- Closes one end of a removable grease pan under two gears.
- Datum: the axle's centre, x rearward, z up. The layshaft's centre is at (−200.3, 115.7).
- Gear tip radii: 177 mm on the axle, 152 mm on the layshaft. A rolled floor sheet runs round inside the pan's edge.
- The shafts pass through: 120 mm axle, 90 mm layshaft. The axle bows slightly under load.
- The pan drops off rearward and down, 32° from vertical, with the shafts in place.
- It laps inside a fixed hood's side sheet. Two M6 bolts come through that sheet at (−305.3, 57.2) and (115.6, 79.3).
- Paving lies 200 mm below the datum.
- No load but grease and its own weight. 40 a year.

The pan must come away past two shafts that stay where they are, and this sets the outline. Both shaft openings are slots that run out through the upper edge along the drop direction. They are 96 and 126 mm wide, 3 mm clear on each side.

The lower edge follows radii of 162 mm about the layshaft and 187 mm about the axle, joined by a tangent. With a 4 mm floor sheet inside, the teeth keep 6 mm. The lowest point is 13 mm above the paving. That lets the pan drop only 15 mm along its way, so it cannot come off while the trolley stands on paved track. The pan is 305 mm tall and has to pass under the axle gear: first lift the empty trolley 300 mm and set it on stands, or run it over a pit of that depth.

It is laser-cut from 4 mm S355 sheet. That is stiff enough to stay flat beside the hood, and it gives an M6 thread four turns for a lightly loaded cover, so no loose nuts are needed inside. The upper edge reaches 26 mm past the shaft centres at the outer ends to lap the hood, and steps up from axle to layshaft between them.

The part in CadQuery (millimetres):

```python
"""Pan side, drawn in the trolley's x and z (here y): the centre of the axle, its third, is at (600, 215), not at the origin."""

import math
import cadquery as cq


def polar(radius, angle, centre=(0, 0)):
    return centre[0] + radius * math.cos(math.radians(angle)), centre[1] + radius * math.sin(math.radians(angle))


AXLE_SEAL = (120, 150, 12)
AXLE_PITCH, AXLE_Z = 600, 215
SEAT_LEAN = 32
FINAL_MODULE = 6
FINAL_TEETH = (20, 57)
LAY_ANGLE = 150  # from axle 3
FINAL_EASE = 0.3
LAY_X, LAY_Z = polar(FINAL_MODULE * sum(FINAL_TEETH) / 2 + FINAL_EASE, LAY_ANGLE, (AXLE_PITCH, AXLE_Z))
LAY_D = 90
HOOD_T = 4
PAN_R = (162, 187)
PAN_LAP = (26, 14)
PAN_END = 40
SHAFT_GAP = 3
LAY_AT, AXLE_3_AT, SEAT_WAY = (LAY_X, LAY_Z), (AXLE_PITCH, AXLE_Z), 270 + SEAT_LEAN
SHAFT_OFFSET = math.dist(LAY_AT, AXLE_3_AT) * math.sin(math.radians(SEAT_WAY - LAY_ANGLE))  # across that way


def from_shaft(centre, back, down):
    return polar(down, SEAT_WAY, polar(back, SEAT_WAY + 90, centre))


PAN_SCREWS = [from_shaft(centre, back, (PAN_LAP[1] - PAN_LAP[0]) / 2) for centre, back in ((LAY_AT, -120), (AXLE_3_AT, 140))]


def shaft_slots(way):
    slots = cq.Workplane("XY")
    for centre, d in ((LAY_AT, LAY_D), (AXLE_3_AT, AXLE_SEAL[0])):
        slot = (
            cq.Workplane("XY")
            .pushPoints([polar(d, way, centre)])
            .slot2D(3 * d + 2 * SHAFT_GAP, d + 2 * SHAFT_GAP, way)
            .extrude(HOOD_T)
        )
        slots = slots.add(slot)
    return slots.vals()


def pan_band_path():
    """The floor sheet's outside, from the front lip under both gears to the rear lip."""
    (lay, wheel), front = PAN_R, SEAT_WAY - 90
    floor = LAY_ANGLE + 180 - math.degrees(math.acos((lay - wheel) / math.dist(LAY_AT, AXLE_3_AT)))
    return (
        cq.Workplane("XY")
        .moveTo(*from_shaft(LAY_AT, -lay, -PAN_LAP[0]))
        .lineTo(*polar(lay, front, LAY_AT))
        .threePointArc(polar(lay, (front + floor) / 2, LAY_AT), polar(lay, floor, LAY_AT))
        .lineTo(*polar(wheel, floor, AXLE_3_AT))
        .threePointArc(polar(wheel, (floor + 360 + PAN_END) / 2, AXLE_3_AT), polar(wheel, PAN_END, AXLE_3_AT))
    )


side = (
    pan_band_path()
    .lineTo(*from_shaft(AXLE_3_AT, 0, -PAN_LAP[0]))
    .lineTo(*from_shaft(LAY_AT, SHAFT_OFFSET, PAN_LAP[0]))
    .lineTo(*from_shaft(LAY_AT, 0, PAN_LAP[0]))
    .lineTo(*from_shaft(LAY_AT, 0, -PAN_LAP[0]))
    .close()
    .pushPoints(PAN_SCREWS)
    .circle(3)
    .extrude(HOOD_T)
)
for slot in shaft_slots(SEAT_WAY - 180):
    side = side.cut(cq.Workplane(obj=slot))

result = side
```
